This shaft lies on a robot's shoulder axis and takes the elbow drive's torque from the left to a chain sprocket in the arm's middle. z = 0 is that middle; left is negative.
- Reducer output against the left end, at z -45.1: eight M5 on a 24 mm circle, reaching 6.2 in, and a 16 mm pilot reaching 2 in.
- Bearing 40 x 52 x 7 at z -44.15 to -37.15; inner ring 44.2 across.
- Sprocket: 15 mm bore, z -11.5 to 11.5, keyway for a 5 x 5 x 20 key.
- Either side of it, an idler on two 15 x 28 x 7 bearings, out to z ±25.5; inner rings 19.2 across.
- Right end: the same bearing size at z 26.8 to 33.8.
- Sprocket and idlers slide on from the right and must be held along the shaft.
- Load: 28 N m peak, with 990 N of chain pull at z = 0. Each idler carries two more chains, at 12 and 25 from the middle, which pull with up to 260 N each.
- 150 a year, indoors.

The parts on it set most diameters, so the first question is strength at the keyway, where 12 mm of the 15 remain. 28 N m gives 16 x 28,000 / (π x 12³) = 83 MPa of shear. The chain's 990 N between the end bearings bends it with 17.2 N m, and the idlers' four chains add 8.4 if all pull the same way. The 25.6 N m make 151 MPa. Shear and bending together come to √(151² + 3 × 83²) = 208 MPa. Normalised C45 bar of this size yields at about 305, so it carries both.

I turn shaft and head in one piece, so no joint stands between reducer and sprocket. The head is 40 mm for its bearing and steps to 44 mm, just under the inner ring's 44.2. It takes the M5 threads, 7.5 mm deep, and a 16 mm recess for the pilot.

A 19 mm collar ends at z -25.5 and stops the stack on the inner ring alone. Everything else then slides on from the right over a plain 14.98 mm length. A snap ring holds it, in a 1.1 mm groove that fits the 1.3 mm gap before the end bearing.

The model, in CadQuery:

```python
"""Shoulder shaft."""

import math
import cadquery as cq

SNUG = 0.01
SHAFT_FIT = 0.02
ARM_FLOAT = 0.25
PITCH = {2.5: 0.45, 3: 0.5, 4: 0.7, 5: 0.8, 12: 1}
RUN_OUT = 3  # pitches of core hole under a blind thread
HEAD_THREAD = 7.5
BEARING_6902 = (15, 28, 7)
BEARING_6808 = (40, 52, 7)
RING_GROOVE = 1.1
CUP_BORE = 16
CUP_PCD = 24
CUP_N = 8
PLATE_T = 6.35
UPPER_IN = 39
UPPER_OUT = UPPER_IN + PLATE_T
SHAFT_D = 15
STACK_OUT = 25.5
SHAFT_KEY = (5, 20, 3)
SHAFT_HEAD_IN = 33
JOURNAL_Z = 26.8


def tapped(spots, d, depth):
    """A blind thread, with its core hole."""
    thread = spots.circle(d / 2).extrude(depth)
    core = spots.circle((d - PITCH[d]) / 2).extrude(depth + RUN_OUT * PITCH[d])
    return thread.union(core)


def chamfered(points):
    """A profile of (diameter, z), with a chamfer at each corner that has a third number."""
    out = []
    for k, (d, z, *size) in enumerate(points):
        for near in (points[k - 1], points[(k + 1) % len(points)]) if size else ():
            step = size[0] / math.hypot((near[0] - d) / 2, near[1] - z)
            out.append((d + (near[0] - d) * step, z + (near[1] - z) * step))
        if not size:
            out.append((d, z))
    return out


def half_section(points):
    """The sketch that a turned piece is revolved from: (diameter, z) up the outside and down the bore."""
    return cq.Workplane("XZ").polyline([(d / 2, z) for d, z in chamfered(points)]).close()


HEAD_SEAT = 5.15  # how deep the 40 mm bearing sits in the arm's left side plate, from that plate's inner face at z = -39
JOURNAL_END = JOURNAL_Z + BEARING_6902[2]


def key_slot(d, key, z):
    """The key's seat on the shaft's +x side."""
    return cq.Workplane("YZ", origin=(d / 2 - key[2], 0, z)).slot2D(key[1], key[0], 90).extrude(key[0])


RING_GROOVE_D, STACK_D, SHAFT_END = 14.3, SHAFT_D - SHAFT_FIT, JOURNAL_END + 1  # DIN 471, 15 x 1
HEAD_RACE_Z, HEAD_FACE = BEARING_6808[2] - UPPER_IN - HEAD_SEAT, ARM_FLOAT - UPPER_OUT
SHOULDER_SHAFT_PROFILE = [(CUP_BORE, HEAD_FACE, 0.3), (BEARING_6808[0] + SNUG, HEAD_FACE, 0.5), (BEARING_6808[0] + SNUG, HEAD_RACE_Z), (44, HEAD_RACE_Z), (44, -SHAFT_HEAD_IN, 0.3), (19, -SHAFT_HEAD_IN), (19, -STACK_OUT, 0.3), (STACK_D, -STACK_OUT),
                          (STACK_D, SHAFT_END, 0.5), (0, SHAFT_END), (0, HEAD_FACE + 2.5), (CUP_BORE, HEAD_FACE + 2.5)]


def stack_shaft(profile):
    """A shaft that carries an elbow sprocket between two idlers."""
    groove = half_section([(RING_GROOVE_D, STACK_OUT), (20, STACK_OUT), (20, STACK_OUT + RING_GROOVE), (RING_GROOVE_D, STACK_OUT + RING_GROOVE)])
    return (
        half_section(profile)
        .revolve(360, (0, 0, 0), (0, 1, 0))
        .cut(groove.revolve(360, (0, 0, 0), (0, 1, 0)))
        .cut(key_slot(SHAFT_D, SHAFT_KEY, 0))
    )


cup_holes = cq.Workplane("XY", origin=(0, 0, HEAD_FACE)).polarArray(CUP_PCD / 2, 0, 360, CUP_N)

result = stack_shaft(SHOULDER_SHAFT_PROFILE).cut(tapped(cup_holes, 5, HEAD_THREAD))
```
